This upright side plate joins a slide's guide to the headstock of an orchard machine. 100 a year.

Datum: the guide's rear face, at the slide's axis.
- Guide: 100 × 100 × 4 tube, 0 to 100 mm ahead; its end butts on the plate.
- Two tubes slide through, needing 3 mm clearance: 60 × 60, centred 50 ahead, and 50 deep × 60 high, centred 133 ahead.
- Two 10 mm jaw plates guide the front tube, 99 to 130 ahead, with inner faces 46 above and below the axis. They are welded to this plate and, along their rear edges, to the guide. Each loads this plate with up to 7 kN, up or down, 120 ahead.
- Headstock: 322 behind, from 58 below the axis.
- Deck: 50 above. A floor slopes from 110 below at the guide to the headstock's foot.
- At axis level a 42 mm cylinder passes 47 behind, and a 13 mm hose 122 behind.
- Hands reach the edges; the deburring drum takes 300 mm.

One laser-cut plate can hold guide, jaws, deck and headstock in line, so the plate runs the full 452 mm from jaws to headstock. It is 8 mm S355, because the jaws' load enters through lips only 13 mm high. A lip alone would yield: 7 kN, 18 mm from its root, makes 560 MPa in 8 × 13 mm. With the 10 mm jaw welded on it, and welded at its rear edge too, the section is 23 mm high and sees 180 MPa.

At the front the plate is a collar. A 66 mm square hole passes the rear tube with 3 mm all round and still backs the guide's end for welding. The front tube runs in an open throat, 66 mm high, with 6 mm behind it. The lips above and below the throat end at ±46 mm, so the jaws lie on them and set their own height.

The lower edge drops to 110 mm under the axis behind the guide, then rises to the headstock's foot. This gives the box its depth where the guide's load comes in.

A window of 120 × 54 mm, with 14 mm corners, lets cylinder and hose through, with 6 mm above and below the barrel. The plate is too long for the drum and is brushed to 0.3 mm.

The part in CadQuery (millimetres):

```python
"""Left web. It lies flat here: x runs back to the headstock, y up, and z through the plate."""

import cadquery as cq

SLIDE_Z = 150  # height of the slide's axis on the machine
HEAD_Y, HEAD_Z = 650, 92
GUIDE_Y, GUIDE_W, GUIDE_T = 278, 100, 4
GUIDE_BACK = GUIDE_Y + GUIDE_W / 2
JAW_Y, JAW_W, JAW_T, COLLAR_PLAY = 198, 31, 10, 3  # two jaws guide the front tube
WEB_Z = 40
WEB_T = 8
TUBE_W = 60
BEAM_Y = 195
BEAM_W = 50
EDGE_BREAK = 0.3  # large plates whose cut edges a hand meets don't go in the tumbler, and are brushed on both sides
SHORT_EDGE = 30

GUIDE_INSIDE = GUIDE_W / 2 - GUIDE_T


def rounded_block(x, length, width, radius):
    return cq.Workplane(origin=(x, 0, 0)).rect(length, width).extrude(WEB_T).edges("|Z").fillet(radius)


# Origin on the guide's back, level with the slide. Its lips carry the jaws, and both tubes pass through it.
front, ledge, throat = JAW_Y - GUIDE_BACK, JAW_Y + JAW_W - GUIDE_BACK, BEAM_Y + BEAM_W / 2 + 2 * COLLAR_PLAY - GUIDE_BACK
rear, low, top, gap = HEAD_Y - GUIDE_BACK, WEB_Z - SLIDE_Z, GUIDE_W / 2, TUBE_W / 2 + COLLAR_PLAY

brushed = True

web = (
    cq.Workplane("XY")
    .polyline([
        (front, -GUIDE_INSIDE), (ledge, -GUIDE_INSIDE), (ledge, -GUIDE_INSIDE - JAW_T), (0, low), (95, low), (rear, HEAD_Z - SLIDE_Z),
        (rear, top), (ledge, top), (ledge, GUIDE_INSIDE), (front, GUIDE_INSIDE), (front, gap), (throat, gap), (throat, -gap), (front, -gap),
    ])
    .close()
    .extrude(WEB_T)
)
web = web.edges("|Z and <Y").fillet(30)
web = web.edges("|Z").filter(lambda edge: abs(edge.Center().x - throat) < 0.1).fillet(4)
web = web.cut(rounded_block(GUIDE_Y - GUIDE_BACK, 2 * gap, 2 * gap, 10))
web = web.cut(rounded_block(80, 120, 54, 14))  # for the shift cylinder and its hose

if brushed:
    # Where a cut meets either side of the sheet; a chamfer runs on from there round the rounded corners.
    web = web.faces("|Z").edges().filter(lambda edge: edge.Length() > SHORT_EDGE).chamfer(EDGE_BREAK)

result = web
```
